Twelve coils are wound round the teeth of a motor's stator star. This part insulates the star's rear end. Heights count from that end.

- Star: bore 32, bridges out to radius 16.5 between the teeth; teeth 4.4 wide, from radius 16.9 to 25.25.
- Yoke ring: slid on from the front at 150 °C after winding, and to be stopped flush with the star. Its inner flats are at radius 24.5, its rim at 27.5.
- 24 brass pins, 1 mm thick and 5.5 long, two a tooth, 15.85 out and 2.1 each side of its centreline. Coil ends and a 1.2 mm circuit board are soldered to them; the board lies at 6.3 mm.
- Rotor: an end ring 28 in diameter turns up to 2 mm high. When the motor's rear bearing is let go, a spring pushes the rotor 1.2 mm further back, and it must still clear.
- A flat wire sleeve, 5.1 x 2.1, comes in from outside just behind the top tooth and bends rearward, 0.5 mm clear of a crown 1.2 mm high and 26.5 out. From 5.5 to 7 mm high its middle runs at radius 26.25.
- Winding at about 112 °C, then varnish.
- 20,000 a year.

Soldering heat, a yoke at 150 °C and thin sections point to PPS-GF40, injection-moulded round the 24 pins. Each pin is held 1.8 mm deep.

A twelve-sided ring, 5 mm high, forms the coils' inner cheek. The pins need plastic on both sides, so from 2.7 mm upward the ring grows inward to a 29.6 bore. That part starts 0.7 mm behind the rotor's end ring and has 0.8 mm more radius.

A crown 1.2 mm high with 1.1 mm corners covers each tooth, so the wire never bends over a steel edge. The crowns run out to radius 26.5, past the tooth tips, and stop the yoke there. Pegs 1.5 mm long in the slot bottoms locate the part.

Eleven horns at the tips keep the coil heads in, and at 6.3 mm high they carry the board. Over the top tooth a channel 6 mm wide replaces the horn and guides the sleeve. Everything draws straight off the stack face, with 0.5° of draft on cheek and horns.

The model, in CadQuery:

```python
"""Rear bobbin half. Its cheek carries the pins, its horns the connection board, and its crowns stop the yoke."""

import math
import cadquery as cq

SLOTS = 12
STATOR_BORE = 32
TOOTH_W, TOOTH_ROOT, TOOTH_TIP = 4.4, 16.9, 25.25
BRIDGE = 0.5
YOKE_FLAT = 24.5
PUNCH_R = 0.25
LINER_PLAY = 0.25
BOBBIN_DRAFT, BOBBIN_PLAY = 0.5, 0.05
CROWN_H = 1.2
CROWN_R = 1.1
PEG_W, PEG_L = 2.5, 1.5
HORN_W = 4.2
REAR_HORN_H = 6.3
YOKE_STOP = 26.5  # the rear crowns run out to this radius
PIN_RING_ID, PIN_RING_FROM, PIN_RING_TO = 29.6, 2.7, 5  # clear of the rotor's end ring, also when the spring pushes it back
CHANNEL_W, CHANNEL_RIB, CHANNEL_H, CHANNEL_OUT = 6, 0.9, 7, 26.9  # on the top tooth, for the sleeve of the power cores
PIN_D, PIN_L, PIN_DEPTH, PIN_X, PIN_Y = 1, 5.5, 1.8, 15.85, 2.1
PIN_WAIST_D, PIN_WAIST_L = 0.8, 0.6


def lean(height, angle):
    return height * math.tan(math.radians(angle))


def polar(radius, angle):
    return radius * math.cos(math.radians(angle)), radius * math.sin(math.radians(angle))


def turned(point, angle):
    (c, s), (x, y) = polar(1, angle), point[:2]
    return (x * c - y * s, x * s + y * c, *point[2:])


def around(points, count):
    """The points, repeated count times round the axis."""
    return [turned(p, 360 * k / count) for k in range(count) for p in points]


def rounded(length, width, radius):
    """A rectangle with rounded corners."""
    return cq.Sketch().rect(length, width).vertices().fillet(radius)


PINS = around([(PIN_X, -PIN_Y), (PIN_X, PIN_Y)], SLOTS)
HORN_IN, HORN_OUT = YOKE_FLAT - LINER_PLAY, TOOTH_TIP - BOBBIN_PLAY
BOBBIN_PINS = [(*xy, PIN_RING_TO - PIN_DEPTH) for xy in PINS]


def bobbin_half(cheek, reach):
    """A ring for the inner cheek, a round crown for the end of each tooth, and a peg for the bottom of each slot."""
    bore, floor, ridge = STATOR_BORE / 2 + BOBBIN_PLAY, STATOR_BORE / 2 + BRIDGE + BOBBIN_PLAY, TOOTH_ROOT / polar(1, 180 / SLOTS)[0] - BOBBIN_PLAY
    flank = ridge - lean(PEG_W / 2, 180 / SLOTS)
    corner = polar(TOOTH_ROOT / polar(1, 180 / SLOTS)[0], 180 / SLOTS)
    half = cq.Workplane("XY").polyline(around([corner], SLOTS)).close().extrude(cheek, taper=BOBBIN_DRAFT)
    arm = (
        cq.Workplane("XY")
        .box(reach - bore, TOOTH_W, CROWN_H, centered=(False, True, False))
        .edges("|X and >Z")
        .fillet(CROWN_R)
        .translate((bore, 0, 0))
    )
    peg = (
        cq.Workplane("XY")
        .polyline([(floor, -PEG_W / 2), (flank, -PEG_W / 2), (ridge, 0), (flank, PEG_W / 2), (floor, PEG_W / 2)])
        .close()
        .extrude(-PEG_L, taper=BOBBIN_DRAFT)
    )
    arms = cq.Workplane("XY").polarArray(0, 0, 360, SLOTS).eachpoint(lambda loc: arm.val().moved(loc))
    pegs = cq.Workplane("XY").polarArray(0, 180 / SLOTS, 360, SLOTS).eachpoint(lambda loc: peg.val().moved(loc))
    return half.union(arms).union(pegs)


def horn_section(z):
    """A horn at this height; its inner face keeps the draft."""
    inset = lean(z, BOBBIN_DRAFT)
    section = rounded(HORN_OUT - HORN_IN - 2 * inset, HORN_W - 2 * inset, PUNCH_R)
    return section.moved(cq.Location(cq.Vector((HORN_IN + HORN_OUT) / 2, 0, z)))


def bobbin_bore(height):
    """Half section of the room for the rotor."""
    bore = STATOR_BORE / 2 + BOBBIN_PLAY
    return [(0, 0), (bore, 0), (bore - lean(height, BOBBIN_DRAFT), height)]


def make_bobbin_pin():
    waist = (  # the waist anchors it in the bobbin
        cq.Workplane("XY", origin=(0, 0, PIN_DEPTH / 2))
        .circle(PIN_D)
        .circle(PIN_WAIST_D / 2)
        .extrude(PIN_WAIST_L / 2, both=True)
    )
    return cq.Workplane("XY").circle(PIN_D / 2).extrude(PIN_L).edges("%CIRCLE").chamfer(0.15).cut(waist)


ring, pin = PIN_RING_ID / 2, make_bobbin_pin()

horn = cq.Workplane("XY").placeSketch(horn_section(0), horn_section(REAR_HORN_H)).loft(ruled=True)
horns = (
    cq.Workplane("XY")
    .polarArray(0, 90 + 360 / SLOTS, 360 / SLOTS, SLOTS - 1, fill=False)
    .eachpoint(lambda loc: horn.val().moved(loc))
)

# the channel takes the place of the top horn
channel = (
    cq.Workplane("XY", origin=(0, (HORN_IN + CHANNEL_OUT) / 2, 0))
    .placeSketch(rounded(CHANNEL_W + 2 * CHANNEL_RIB, CHANNEL_OUT - HORN_IN, PUNCH_R))
    .extrude(CHANNEL_H, taper=BOBBIN_DRAFT)
)
groove = (
    cq.Workplane("XY", origin=(0, HORN_OUT + CHANNEL_W / 2, 0))
    .placeSketch(rounded(CHANNEL_W, CHANNEL_W, 2 * PUNCH_R))
    .extrude(CHANNEL_H, taper=-BOBBIN_DRAFT)
)

room = (
    cq.Workplane("XZ")
    .polyline([
        *bobbin_bore(PIN_RING_FROM),
        (ring + lean(PIN_RING_TO - PIN_RING_FROM, BOBBIN_DRAFT), PIN_RING_FROM),
        (ring, PIN_RING_TO),
        (0, PIN_RING_TO),
    ])
    .close()
    .revolve(360, (0, 0, 0), (0, 1, 0))
)
pins = cq.Workplane("XY").pushPoints(BOBBIN_PINS).eachpoint(lambda loc: pin.val().moved(loc))

result = (
    bobbin_half(PIN_RING_TO, YOKE_STOP)
    .union(horns)
    .union(channel.cut(groove))
    .cut(room)
    .cut(pins)  # moulded in
)
```
